- A small plate on which a pilot carries an action camera, 38 mm wide and up to 120 g, above a quadcopter's nose.
- Datum: middle of the plate, x up the slope, y across, in mm.
- It rests on two metal rails, each 3.6 thick and centred at y = ±17.9. Their seats are 19.0 long and 2 deep.
- M2 threads in the rails at (±6.5, ±17.9).
- The rails must be free to settle sideways against their neighbours by a few tenths.
- Parts of the frame stand close by: for |y| between 9 and 16.1, keep within x = ±9.7.
- At 6 g the camera presses with 7 N. Crashes throw it forward.
- Propellers turn just outside the rails.
- Every gram here sits high and far forward.
- 500 a year.

With 7 N in the middle of a 35.8 mm span, the bending moment is 7 x 35.8/4 = 63 N mm. In a 2 mm plate, the 9 mm strip between the two end windows has, taken alone, a section modulus of 6 mm³, so the stress is about 10 MPa, which is little for carbon. That allows large windows, with diagonal ribs 5.3 mm wide running to the four screws. The plate is routed from sheet.

It is 40 mm wide, enough for the 38 mm camera and the rails, and no wider because of the propellers. Its ends are 18.6 mm long to drop into the 19.0 mm seats. Between the frame parts, where there is more room, it lengthens to 26.4 mm over four small horns.

The M2 holes are 2.4 mm, so the rails can settle sideways before the screws are tightened. Only 0.9 mm of carbon remains outside them. The seats' ends share a forward blow with the screws.

The camera can't lie on the bare plate: the M2 cap heads stand 2 mm high from y = ±16.0 outward, and the camera reaches y = ±19. So it lies on a self-adhesive mat of firm foam, 3 mm thick, 31 mm wide and 18.6 mm long, stuck on between the heads. Some 380 mm² of the mat has carbon under it, so the 7 N presses it with only 0.02 MPa, and the foam gives far less than the 1 mm by which it stands above the heads. It adds about 0.3 g.

CAD program (OpenSCAD, mm):

```openscad
// Platform.

$fn = 96;

PLATE_T = 2;
RAIL_T = 3.6;
M2_CLEAR = 2.4;
CAMERA_WIDTH = 28;  // the pilot's FPV camera, lower in the nose; its width sets how far apart the rails stand
CAMERA_PLAY = 0.2;
CHEEK_Y = (CAMERA_WIDTH + CAMERA_PLAY) / 2;
RAIL_Y = CHEEK_Y + PLATE_T + RAIL_T / 2;
PLATFORM_L = 18.6;
PLATFORM_SCREW_PITCH = 13;
PLATFORM_HALF = 20;
PLATFORM_HOLES = [for (x = [-1, 1] * PLATFORM_SCREW_PITCH / 2, y = [RAIL_Y, -RAIL_Y]) [x, y]];  // a 3 mm foam mat between the screws' heads lifts the camera clear of them
CORNER_R = 0.8;
// Rounds are [x, y, radius]; a negative radius is a hollow corner.
PLATFORM_QUARTER = [
    [12.6, 6.1, -CORNER_R], [12.8, 7.4, 0.4], [12.8, 8.1, 0.4],  // horn
    [PLATFORM_L / 2 + CORNER_R, 9.3, -CORNER_R], [PLATFORM_L / 2 - 0.5, PLATFORM_HALF - 0.5, 0.5]
];
PLATFORM_OUTLINE = both_sides(concat(PLATFORM_QUARTER, [for (p = reversed(PLATFORM_QUARTER)) [-p.x, p.y, p.z]]));
SIDE_WINDOW = [[0, 4.6, CORNER_R], [4.7, 12.5, CORNER_R], [-4.7, 12.5, CORNER_R]];
END_WINDOW = [[5.3, 0, CORNER_R], [8.3, -5, CORNER_R], [8.3, 5, CORNER_R]];
eps = 0.01;

function polar(radius, angle, about = [0, 0]) =
    [about.x + radius * cos(angle), about.y + radius * sin(angle)];

function reversed(list) = [for (i = [len(list) - 1 : -1 : 0]) list[i]];

// A whole outline from its left half. A round on the centre line stands once.
function both_sides(half) =
    concat(half, [for (p = reversed(half)) if (p.y != 0) [p.x, -p.y, p.z]]);

// The outward direction of the common tangent from round a to round b.
function outward(a, b) =
    atan2(b.y - a.y, b.x - a.x) + asin((a.z - b.z) / norm([b.x - a.x, b.y - a.y])) - 90;

// An angle brought between -180 and 180.
function turn(angle) = (angle + 540) % 360 - 180;

// The sketch inside an outline: its rounds, joined by their common tangents.
module profile(rounds) {
    n = len(rounds);
    polygon([
        for (i = [0 : n - 1])
            let (
                p = rounds[i],
                before = outward(rounds[(i + n - 1) % n], p),
                sweep = turn(outward(p, rounds[(i + 1) % n]) - before),
                steps = max(1, ceil(abs(sweep) * $fn / 360))
            )
            for (k = [0 : steps]) polar(p.z, before + sweep * k / steps, p)
    ]);
}

module platform() {
    difference() {
        linear_extrude(PLATE_T)
            difference() {
                profile(PLATFORM_OUTLINE);
                for (angle = [0, 180])
                    rotate(angle) {
                        profile(SIDE_WINDOW);
                        profile(END_WINDOW);
                    }
            }
        for (p = PLATFORM_HOLES)
            translate([p.x, p.y, -eps])
                cylinder(r = M2_CLEAR / 2, h = PLATE_T + 2 * eps);
    }
}

platform();
```
